A light, insulating cap over a small optical encoder, taken off now and then for repair. It must keep dust off the code disc.

Datum is the flange that the cap's rim seats on; heights go up from there. The flange is 48 mm across, with two notches at 0 and 180 degrees that let a key pass: 9 mm wide at their floor, 19 mm from the axis, and flaring 15 degrees a side. Keep those ways open. The flange's edge also has two flutes, 0.3 mm deep, at −23.5 and 156.5 degrees. A metal spigot of the same outline without the flutes, 1.65 mm smaller all round, stands 8 mm up inside, with M2 threads at 2.8 mm height, at 90 and 270 degrees, for countersunk screws with 3.8 mm heads.

The board, its plug and a loop of wires reach up to 23 mm. A 4.6 mm cable leaves radially at −54 degrees and 17.8 mm height, through a rubber boot made for a 6.5 mm hole. The rim must lie flat, with no rocking. 500 a year, and we can pay for one simple tool.

A deep cup with two notches would be slow to machine, and the brief allows a simple tool, so the cover is moulded in flame-retardant PC-ABS. The wall is 1.5 mm, or 1.2 at two shallow flutes, which fills evenly and leaves 0.15 mm of play round the spigot at the rim. It is 25 mm tall outside and 23.5 inside, just over the wire loop.

The outline follows the flange, notches included. All upright walls have half a degree of draft, inside and out, so the part leaves the tool and the wall stays even.

The two screw holes and the 6.5 mm cable hole point sideways and would need slides. They are drilled in a jig afterwards, so the tool is just two halves that part at the rim.

The gate sits on that rim, where its stub would make the cover rock. A pocket 5 mm wide and 0.7 mm deep, on the floor of the notch at 180 degrees, sinks the trimmed stub below the seating face. It starts 18 mm from the axis, so that 0.5 mm of wall closes it on the inside. Cut right through the 1.5 mm wall, it would leave an opening of 5 by 0.7 mm, with only the 0.15 mm gap round the spigot to hold dust back.

The part in CadQuery (millimetres):

```python
"""Encoder cover."""

from math import acos, asin, atan2, cos, degrees, hypot, radians, sin, sqrt, tan
import cadquery as cq

ADAPTER_L, NECK_L, TUBE_L, HOUSING_L, COVER_L, ENCODER_GAP = 40.5, 6.5, 109, 24, 39, 11
X_SHIELD = ADAPTER_L
X_TUBE = X_SHIELD + NECK_L
X_HOUSING = X_TUBE + TUBE_L
X_COVER = X_HOUSING + HOUSING_L
X_REAR = X_COVER + COVER_L
X_ENCODER = X_REAR + ENCODER_GAP
CLEARANCE_HOLE = {2: 2.4, 3: 3.4, 4: 4.5}
ENCODER_D, ENCODER_ANGLE, FLANGE_T, CASE_L, CASE_EDGE_R = 48, 144, 1.5, 25, 0.6
NOTCH_FLOOR_R, NOTCH_W, NOTCH_FLARE, NOTCH_TIP_R, NOTCH_BEAD_R = 19, 9, 15, 1.2, 2
NOTCH_ROOT_R = 1.3  # a little over the radius of the cutter that mills the flange's notches
FLUTE_ANGLE, FLUTE_DEPTH = -23.5, 0.3
CASE_SCREW_Z = 4.3
CASE_SCREW_HEAD_D = 3.8
LUG_ANGLES = (90, 270)
CASE_WALL = 1.5
CASE_DRAFT = 0.5
CASE_CORNER_R, CASE_ROOT_R = 0.7, 0.4
GATE_POCKET_W, GATE_POCKET_L, GATE_POCKET_DEPTH, GATE_POCKET_DRAFT = 5, 3, 0.7, 15  # in the cover's rim, on the floor of the far notch
GATE_LIP_T = 0.5  # the wall left inside the pocket, against dust
GATE_R = NOTCH_FLOOR_R - CASE_WALL + GATE_LIP_T + GATE_POCKET_L / 2  # the pocket's middle; it runs out into the notch
X_CASE = X_ENCODER + FLANGE_T
X_CABLE = X_ENCODER + 19.3
CABLE_ANGLE = 90
CABLE_HOLE = 6.5


def polar(radius, angle):
    return radius * cos(radians(angle)), radius * sin(radians(angle))


def radial(radius, angle, z):
    """A plane on a round piece's side: its z points outward and its x along the piece."""
    return cq.Plane(origin=(*polar(radius, angle), z), xDir=(0, 0, 1), normal=(*polar(1, angle), 0))


def encoder_outline(inset=0.0, z=0.0):
    """The encoder's outline seen from above, with the two notches that let a key pass, drafted to the height z."""
    shrink = z * tan(radians(CASE_DRAFT))
    offset = inset + shrink
    rim, floor, flare = ENCODER_D / 2 - offset, NOTCH_FLOOR_R - offset, radians(NOTCH_FLARE)
    root = NOTCH_ROOT_R + offset
    tip = (CASE_CORNER_R if inset else NOTCH_TIP_R) - shrink
    bead = (CASE_CORNER_R if inset else NOTCH_BEAD_R) - shrink
    flank = NOTCH_W / 2 * cos(flare) - NOTCH_FLOOR_R * sin(flare) + offset  # the flank's distance from the axis

    def flank_round(reach, radius):
        """The angle of a round's centre, and the polar point where the round meets the flank."""
        across = flank + radius
        along = sqrt(reach**2 - across**2)
        return (
            NOTCH_FLARE + degrees(asin(across / reach)),
            hypot(along, flank),
            NOTCH_FLARE + degrees(atan2(flank, along)),
        )

    tip_angle, tip_r, tip_end = flank_round(rim - tip, tip)
    bead_angle, bead_r, bead_end = flank_round(rim - bead, bead)
    root_angle, root_r, root_end = flank_round(floor + root, -root)

    # half of the outline: arc radius (negative where it bulges outward, 0 for a line), then the polar end point
    half = []
    if not inset:
        flute_r = rim + root - FLUTE_DEPTH
        reach, span = rim - tip, tip + root
        turn = acos((reach**2 + flute_r**2 - span**2) / (2 * reach * flute_r))
        x = reach * cos(turn) + (flute_r - reach * cos(turn)) * tip / span
        y = reach * sin(turn) * root / span
        edge_r, edge, turn = hypot(x, y), degrees(atan2(y, x)), degrees(turn)
        half += [
            (-rim, rim, FLUTE_ANGLE - turn),
            (-tip, edge_r, FLUTE_ANGLE - edge),
            (root, edge_r, FLUTE_ANGLE + edge),
            (-tip, rim, FLUTE_ANGLE + turn),
        ]
    half += [
        (-rim, rim, -bead_angle),
        (-bead, bead_r, -bead_end),
        (0, root_r, -root_end),
        (root, floor, -root_angle),
        (-floor, floor, root_angle),
        (root, root_r, root_end),
        (0, tip_r, tip_end),
        (-tip, rim, tip_angle),
    ]

    outline = cq.Workplane("XY", origin=(0, 0, z)).moveTo(*polar(rim, tip_angle + 180))
    for side in (0, 180):
        for bend, radius, angle in half:
            end = polar(radius, angle + side)
            outline = outline.radiusArc(end, bend) if bend else outline.lineTo(*end)
    return outline.close().val()


def drafted(inset, height):
    return cq.Workplane(obj=cq.Solid.makeLoft([encoder_outline(inset), encoder_outline(inset, height)], True))


def encoder_cover_skin():
    return drafted(0.0, CASE_L).faces(">Z").edges().fillet(CASE_EDGE_R)


def encoder_cover_room():
    return drafted(CASE_WALL, CASE_L - CASE_WALL).faces(">Z").edges().fillet(CASE_ROOT_R)


def gate_pocket():
    """It sinks the gate's vestige, up to 0.5 high, under the rim that seats on the base's flange."""
    return (
        cq.Workplane("XY")
        .center(-GATE_R, 0)
        .rect(GATE_POCKET_L, GATE_POCKET_W)
        .extrude(GATE_POCKET_DEPTH, taper=GATE_POCKET_DRAFT)
        .faces(">Z")
        .edges("|X")
        .fillet(CASE_ROOT_R)
    )


cover = encoder_cover_skin().cut(encoder_cover_room()).cut(gate_pocket())
for angle in LUG_ANGLES:
    cover = cover.copyWorkplane(
        cq.Workplane(radial(ENCODER_D / 2, angle, CASE_SCREW_Z - FLANGE_T))
    ).cskHole(CLEARANCE_HOLE[2], CASE_SCREW_HEAD_D, 90, 2 * CASE_WALL)
cover = cover.copyWorkplane(
    cq.Workplane(radial(ENCODER_D / 2, CABLE_ANGLE - ENCODER_ANGLE, X_CABLE - X_CASE))
).hole(CABLE_HOLE, 2 * CASE_WALL)

result = cover
```
